The rear of a motor's resolver needs a hard cover over its turning shaft end. A rubber cap holds the cover down and leaves its middle in view. Heights are from the housing's rim.

- Rim: flat from 20.6 to 25 mm diameter, 26 mm outside.
- Under the cover: the shaft end turns at 0.5 mm, and wire loops reach 0.7 mm out to 9 mm radius.
- Rubber cap: presses on the cover from 23 mm diameter outward, and has a 19.6 mm eye starting 2.2 mm up. Its top is at 3.2 mm.
- The cover may stand up to 6 mm high.
- It must take the push of a thumb, and be wiped and sprayed during service.
- 2,000 a year.

A flat disc would touch the shaft end, so the cover has to rise. I give it a flat brim of 25.2 mm, which the rubber traps on the housing's rim, and a crown that stands 4.2 mm clear inside. The shaft and wires need only 0.7 mm, so a thumb can push the middle without reaching them.

The side leans in from about 20.6 mm at the foot to 18 mm at the shoulder, measured inside. Outside it is 19.0 mm where the eye starts, so it passes the 19.6 mm eye with 0.3 mm all round. The draw is only 4.2 mm deep, less than a quarter of its width, so one stroke does it. The top is arched, which stiffens a sheet only 0.46 mm thick. Foot and shoulder are rounded so that the sheet flows over the tools without tearing.

Stainless 304 needs no coating, so there is nothing to wear off when it is wiped. A laser-cut blank is drawn, trimmed and tumbled.

The part in build123d (millimetres):

```python
"""Dome."""

from build123d import *

CUP_D = 26
SNAP_D = 25.2
DOME_T, DOME_D, DOME_SHOULDER, DOME_H = 0.46, 18, 2.2, 4.2


def dome_section(outer, rim=SNAP_D / 2):
    """All that lies under the dome's inner or outer face, down to 1 below its rim."""
    t = DOME_T * outer
    foot, shoulder = (DOME_D / 2 + 1.3 + 0.55 * t, t), (DOME_D / 2 + 0.45 * t, DOME_SHOULDER + 0.9 * t)
    with BuildSketch(Plane.XZ) as section:
        with BuildLine():
            Polyline((0, DOME_H + t), (0, -1), (rim, -1), (rim, t), foot, shoulder)
            TangentArc((0, DOME_H + t), shoulder, tangent=(1, 0))
        make_face()
        fillet(section.vertices().sort_by_distance(foot)[0], 1.7 - t)
        fillet(section.vertices().sort_by_distance(shoulder)[0], 1.5 + t)
    return section.sketch


with BuildPart() as p:
    revolve(dome_section(True), Axis.Z)
    revolve(dome_section(False, CUP_D), Axis.Z, mode=Mode.SUBTRACT)

result = p.part
```
